Two push rods work a robot's foot by its heel. Design the cross shaft that links them to it; 200 a year.

Measure x from the middle of the foot. The heel lug is aluminium, 18 mm long (x = ±9), with a 14 mm bore, chamfered 0.5 mm at x = +9; the shaft must never turn or creep sideways in it. The rods end in spherical bearings centred at x = ±42.5. Their balls are 16 mm across with an 8 mm bore and flat faces 11 mm apart, and each is clamped against the shaft's end by an M8 screw. The outer ring is 6 mm wide and tilts up to 23.5° when the foot rolls; nothing may touch it.

Each rod pushes or pulls with up to 2.24 kN, square to the shaft, at every step. Outdoors, dust and some damp.

Each rod bends the shaft like a cantilever from the lug, so I start there. On the side without a collar the shaft is 13 mm, and 1 mm outside the lug the moment is 2,240 x 32.5 = 73 N m: 337 MPa. Aluminium would fatigue at that. Quenched and tempered 42CrMo4 yields at more than twice it, but the load returns at every step, so fatigue decides. At the lug's edges the moment is 2,240 x 33.5 = 75 N m, which is 276 MPa on 14.04 mm. Smooth steel of 1,000 MPa tensile strength bears about 500 MPa of reversed bending, but only about half, 250, at the edge of a press fit. Nickel plating would lower that further, and the shaft could crack there. So it is turned, then nitrocarburised and oxidised instead of plated: that keeps off the damp and lifts the 250 by about half, to 375 MPa.

The middle 18 mm is 14.04 across, a press fit in the lug. Beside it a 17 mm collar stops the shaft at the right depth and tapers back to 13 to spread the stress. A sharp corner between collar and press fit would invite a crack, so it has a 0.4 mm radius, for which the bore's chamfer leaves room. The stress there peaks at about 2.1 x 276 = 580 MPa: more than the 500 of smooth steel, but less than the 750 that it bears once nitrocarburised, again half as much more. On the other side the press fit slopes down to 13 mm within 1 mm, and the foot of that slope, where the 337 MPa acts, would crack as easily if it were sharp. It has a 2 mm radius: the stress peaks at about 1.4 x 337 = 470 MPa, below the 500 that smooth steel bears even before it is nitrocarburised.

The shaft is 74 mm long, so its ends meet the balls' inner faces at x = ±37. At 23.5° the outer ring's edge reaches 0.2 mm past that face at a radius of 5.6, where a 13 mm end would foul it. The last millimetre at each end is therefore necked to 11. M8 threads, 10 mm deep, stop well short of the lug.

The part in CadQuery (millimetres):

```python
"""Heel shaft of 42CrMo4, nitrocarburised and oxidised. It is turned about Z: z here is the brief's x, from the middle of the foot."""

import cadquery as cq

ROD_X = 42.5
ROD_BEARING = (8, 19, 11)
HEEL_NECK_D, HEEL_NECK_H = 11, 1  # at each end of the heel shaft: room for the bearing's outer ring at full roll
HEEL_SHAFT_D = 14
HEEL_FOOT_R, HEEL_CORNER_R = 2, 0.4  # at the foot of the press fit's slope, and between press fit and collar, where the bore's chamfer clears it
PITCH = {2: 0.4, 3: 0.5, 4: 0.7, 5: 0.8, 6: 1, 8: 1.25}
CUP_PRESS = 0.04


def tapped(part, face, d, depth):
    """Blind threads, drilled three pitches deeper."""
    part = part.faces(face).workplane().hole(d, depth)
    return part.faces(face).workplane().hole(d - PITCH[d], depth + 3 * PITCH[d])


def ring(z):
    """Selects the circular edges at height z that lie within the collar."""
    r = HEEL_SHAFT_D / 2 + 1
    return cq.selectors.BoxSelector((-r, -r, z - 0.1), (r, r, z + 0.1), boundingbox=True)


HEEL_HALF = ROD_X - ROD_BEARING[2] / 2
HEEL_SHOULDER = HEEL_HALF - HEEL_NECK_H
HEEL_SHAFT = [
    (0, -HEEL_HALF), (HEEL_NECK_D, -HEEL_HALF), (HEEL_NECK_D, -HEEL_SHOULDER), (HEEL_SHAFT_D - 1, 1 - HEEL_SHOULDER), (HEEL_SHAFT_D - 1, -10),
    (HEEL_SHAFT_D + CUP_PRESS, -9), (HEEL_SHAFT_D + CUP_PRESS, 9), (HEEL_SHAFT_D + 3, 9), (HEEL_SHAFT_D + 3, 12), (HEEL_SHAFT_D - 1, 18),
    (HEEL_SHAFT_D - 1, HEEL_SHOULDER - 1), (HEEL_NECK_D, HEEL_SHOULDER), (HEEL_NECK_D, HEEL_HALF), (0, HEEL_HALF)]

shaft = (
    cq.Workplane("XZ")
    .polyline([(d / 2, z) for d, z in HEEL_SHAFT])
    .close()
    .revolve(360, (0, 0), (0, 1))
    .edges(ring(-10))
    .fillet(HEEL_FOOT_R)
    .edges(ring(9))
    .fillet(HEEL_CORNER_R)
)
for end in (">Z", "<Z"):
    shaft = tapped(shaft, end, 8, 10)

result = shaft
```
